A toothed belt drives each of a pool robot's four roller wheels and must not run off outward. Design the outer flange that keeps it on. It has to be removable, because the belt is endless and slides on from that side. 16,000 a year.

Datum: x along the wheel's axis from the robot's middle. The wheel ends at x 226, and its hub goes on outward, 14.1 mm across. The belt's outer edge runs at x 225.5, and its back is 82.3 mm across. Three 2.9 x 9.5 screws enter the wheel on a 22 mm radius. The wheel is hollow out to a 36 mm radius and must flood and drain through this piece.

Outside, a bearing sleeve with a 22 mm collar faces the hub at x 230.9, and takes the roller's side thrust. Round half of the wheel the side cover's edge lies at x 231, between radii 41.5 and 44.5. When the robot turns on the spot, the belt pushes outward with about 20 N. Water and sand are present.

To hold the belt the disc must stand above its back. At 88 mm across it does so by 2.8 mm all round.

The disc is 2.5 mm thick, and has two raised rings. The inner one, round the hub, reaches x 230.5, runs against the sleeve's collar with 0.4 mm of play and passes on the side thrust. The outer one stiffens the rim where the belt pushes. It ends lower, at x 230, and so lies 1 mm clear of the side cover's edge. Side thrust takes up the 0.4 mm of play and leaves 0.6 mm; a ring as high as the inner one would keep only 0.1 mm, too little where there is sand.

Acetal suits both jobs, since it slides on belt and collar without grease. The centre hole is 14.4 mm and slips over the hub. Six 10 mm holes on a 31 mm radius lie just inside the hollow wheel's rim, so one is always near the top for air and another near the bottom for water. Everything draws in one direction, so a two-plate mould with a gate on the rim makes it.

The model, in build123d:

```python
"""Wheel flange. z is the brief's x: along the wheel's axis, outward from the robot's middle."""

import math
from build123d import *

DRAFT = 0.6  # degrees on mouldings
THIN = 2.5  # the disc between its rings
CLEAR_SMALL = 3.4
STUB_D = 14
TRACK_X = 213
TRACK_W = 25
TEETH_FROM, TEETH_TO = (TRACK_X + s * (TRACK_W + 1) / 2 for s in (-1, 1))
FLANGE_D = 88
FLANGE_TO = 230.5  # the inner ring, which runs against the sleeve's collar
RIM_TO = 230  # the outer ring, kept clear of the side cover under side thrust
FLANGE_OUT = TEETH_TO + THIN  # where the flanges' screws bear
ROLLER_SCREW_R = 22
WHEEL_VENTS = 6
ROLLER_VENT_R = 31
ROLLER_VENT_D = 10


def lean(length, angle=DRAFT):
    """How far a drafted face moves over a length."""
    return abs(length) * math.tan(math.radians(angle))


def turned(profile, mode=Mode.ADD):
    """A profile of (radius, z) corners, revolved about z."""
    add(Solid.revolve(Face(Wire.make_polygon([(r, 0, z) for r, z in profile])), 360, Axis.Z), mode=mode)


def boss(d, z0, z1, draft=DRAFT, mode=Mode.ADD):
    """A round boss, d across at its root z0."""
    turned([(0, z0), (d / 2, z0), (d / 2 - lean(z1 - z0, draft), z1), (0, z1)], mode)


def bore(d, z0, z1, draft=0):
    """A hole, d across at its mouth z0."""
    boss(d, z0, z1, draft, Mode.SUBTRACT)


r, hole = FLANGE_D / 2, STUB_D / 2 + 0.2
with BuildPart() as disc:
    turned([(hole, TEETH_TO), (r, TEETH_TO), (r - 0.06, RIM_TO - 0.8), (r - 0.8, RIM_TO), (r - 2.4, RIM_TO), (r - 2.6, FLANGE_OUT), (hole + 3.2, FLANGE_OUT), (hole + 3, FLANGE_TO), (hole + 0.1, FLANGE_TO)])
    with PolarLocations(ROLLER_SCREW_R, 3):
        bore(CLEAR_SMALL, FLANGE_OUT, TEETH_TO)
    with PolarLocations(ROLLER_VENT_R, WHEEL_VENTS, 30):
        bore(ROLLER_VENT_D, FLANGE_OUT, TEETH_TO)

result = disc.part
```
